A small field rover carries its battery box and its arm on its nose, between two frame rails. This part bears them both. Ten a year; dust and splashes.

Datum: front axle line x = 0, x ahead; rover's centre y = 0, y left.

- It lies on the rails' flanges, which reach in to y ±75. Their upright legs leave 196 mm between them. M5 studs stand at x 31, y ±88; M4 screws at x 72, y ±88.
- The chassis plate ends at x -15.
- Battery box (1.4 kg loaded): four M4 pillars at x 4 and 59, y ±48.
- Arm foot: two M4 screws at x 64, y 29.1 and -8.9. A stalled arm twists it fore and aft with 7 N m.
- Seven 2 mm leads cross side by side at x 12, centred on y 65.6, and must be tied down with a 2.5 mm strap, 1 mm thick. One of them, the yaw servo's, comes from under the plate and must rise through it near x 35, y -24.

Everything here bolts to one plane, so a flat plate does the job: 5052 aluminium, laser-cut, with no bends. All hole patterns come from the same cut, so pillars, foot and rails line up without a jig.

It measures 97 x 195 mm, which leaves 0.5 mm to each rail's leg and 1 mm to the chassis plate.

Thickness follows from the arm. Ahead of the window the plate is a strip 34 mm wide, 29.5 at a pillar's hole. If one side alone took the 7 N m as torsion, 3 mm gives 7000 / (29.5 x 3² / 3) = 79 MPa in shear, against about 110 at yield. In fact both sides share it.

The 32 x 124 window saves about 32 g and lets the yaw servo's lead up. Two 4 mm holes, 19.2 apart, let the strap pass under the plate and over the 15 mm row of leads. The left rail's flange covers 2.2 mm of the outer hole. At the strap's width about 1.3 mm stays open for its 1 mm, so push the plate to the right while bolting it down. Screw holes have normal clearance: 5.5 for M5 and 4.5 for M4.

The model, in build123d:

```python
"""Nose plate. The front axle line is at x = 162 here, and the underside at z = 0."""

from build123d import *

CLEAR = {2.5: 2.8, 3: 3.4, 4: 4.5, 5: 5.5, 6: 6.6}
RAIL_T = 2
RAIL_Y = 100
LOW_NOSE = 245
BOLT_Y = 88
PLATE = 3
PLATE_Y = RAIL_Y - RAIL_T - 0.5
CHASSIS_FRONT = 147
NOSE_WINDOW, NOSE_BOLT_X = (195, 32, 124), 234  # middle, length, width
NOSE_TIE_X, NOSE_TIE_Y, TIE_HOLE = 174, (56, 75.2), 4  # the leads are tied down between two holes
AXLE_X = (162, -138)
STUD_X = 31
PILLARS = [(x, y) for x in (166, 221) for y in (-48, 48)]
SERVO_AX = 10.1
FOOT_BOLT_X = 226
FOOT_BOLTS = 38


def between(x, y):
    """A rectangle from x[0] to x[1] and y[0] to y[1], as corner points."""
    return [(x[0], y[0]), (x[1], y[0]), (x[1], y[1]), (x[0], y[1])]


def outline(points, plane=Plane.XY, radius=0):
    """A polygon on a plane, with its corners rounded."""
    with BuildSketch(plane) as shape:
        with BuildLine():
            Polyline(*points, close=True)
        make_face()
        if radius:
            fillet(shape.vertices(), radius)
    return shape.sketch


def discs(points, d, plane=Plane.XY):
    """Circles on a plane, for a pattern of holes or bosses."""
    with BuildSketch(plane) as pattern:
        with Locations(*points):
            Circle(d / 2)
    return pattern.sketch


def through(points, d, plane=Plane.XY, reach=400):
    """Cuts a pattern of holes square to the plane out of the piece that is being built."""
    extrude(discs(points, d, plane), reach, both=True, mode=Mode.SUBTRACT)


def axle_studs(*xs):
    return [(x, j * BOLT_Y) for x in xs for j in (-1, 1)]


NOSE_STUDS = axle_studs(AXLE_X[0] + STUD_X)
FOOT_HOLES = [(FOOT_BOLT_X, SERVO_AX + j * FOOT_BOLTS / 2) for j in (-1, 1)]

with BuildPart() as plate:
    with BuildSketch():
        add(outline(between((CHASSIS_FRONT + 1, LOW_NOSE), (-PLATE_Y, PLATE_Y)), radius=3))
        with Locations((NOSE_WINDOW[0], 0)):
            RectangleRounded(*NOSE_WINDOW[1:], 5, mode=Mode.SUBTRACT)
    extrude(amount=PLATE)
    through(NOSE_STUDS, CLEAR[5])
    through([*PILLARS, *FOOT_HOLES, *axle_studs(NOSE_BOLT_X)], CLEAR[4])
    through([(NOSE_TIE_X, y) for y in NOSE_TIE_Y], TIE_HOLE)

result = plate.part
```
